A track's front idler turns on this fixed shaft, which stands out sideways from an arm on the robot's hull. Measured outward from the arm's inner face, the arm fills 0 to 12 mm with a 12 mm bore, and the idler fills 30 to 80 mm on two bearings of 12 mm bore, 5 mm wide, one at each end, whose inner rings are 14.9 mm across. A split collar, 12 mm bore and 11 mm long, clamps the shaft inside the arm, and another outside the idler behind a 1 mm shim. Stair edges and track pull together load the idler's middle with up to 500 N, in rain and grit; the yearly need is 80.

The shaft is a cantilever, so its worst section lies at the arm's outer face. There, 500 N at 43 mm gives 21.5 N m, and the 11.98 mm journal sees 127 MPa. Stainless 420, bought as hardened and tempered bar with a yield of 600 MPa, covers that and resists rust without plating.

Between arm and idler the shaft swells to 14.8 mm. This shoulder seats on the arm and sets the idler at 30 mm. It stays just under the inner ring's 14.9 mm, so it can't rub the bearing's outer ring.

The ends run on under the two collars, which makes 103 mm in all. A 7 mm bore goes 10 mm into each end, under the collars only, where the shaft carries no bending. Both ends are chamfered 0.4 mm for the bearings and collars. The whole part is turned.

The part in FreeCAD (millimetres):

```python
"""Idler shaft."""

import FreeCAD as App
import Part
from FreeCAD import Vector

LEAD_IN = 0.4  # chamfer on seats, spigots and shaft ends
HULL_HALF = 148
TRACK_Y = 203
IDLER_W = 50
IDLER_SHAFT_D = 12
IDLER_IN = TRACK_Y - IDLER_W / 2 - HULL_HALF
IDLER_ARM_T = 12

start, end = -11, IDLER_IN + IDLER_W + 12
seat_r = (IDLER_SHAFT_D - 0.02) / 2
collar_r = 14.8 / 2
shaft_r = IDLER_SHAFT_D / 2
bore_r = 7 / 2

# Half section (radius, z), with every outer corner chamfered
points = [
    (seat_r - LEAD_IN, start),
    (seat_r, start + LEAD_IN),
    (seat_r, IDLER_ARM_T),
    (collar_r - LEAD_IN, IDLER_ARM_T),
    (collar_r, IDLER_ARM_T + LEAD_IN),
    (collar_r, IDLER_IN - LEAD_IN),
    (collar_r - LEAD_IN, IDLER_IN),
    (shaft_r, IDLER_IN),
    (shaft_r, end - LEAD_IN),
    (shaft_r - LEAD_IN, end),
    # hollow only under its collars
    (bore_r + LEAD_IN, end),
    (bore_r, end - LEAD_IN),
    (bore_r, end - 10),
    (0, end - 10),
    (0, start + 10),
    (bore_r, start + 10),
    (bore_r, start + LEAD_IN),
    (bore_r + LEAD_IN, start),
]
profile = Part.makePolygon([Vector(r, 0, z) for r, z in points + points[:1]])
shaft = Part.Face(profile).revolve(Vector(0, 0, 0), Vector(0, 0, 1), 360)

result = shaft
Part.show(result)
```
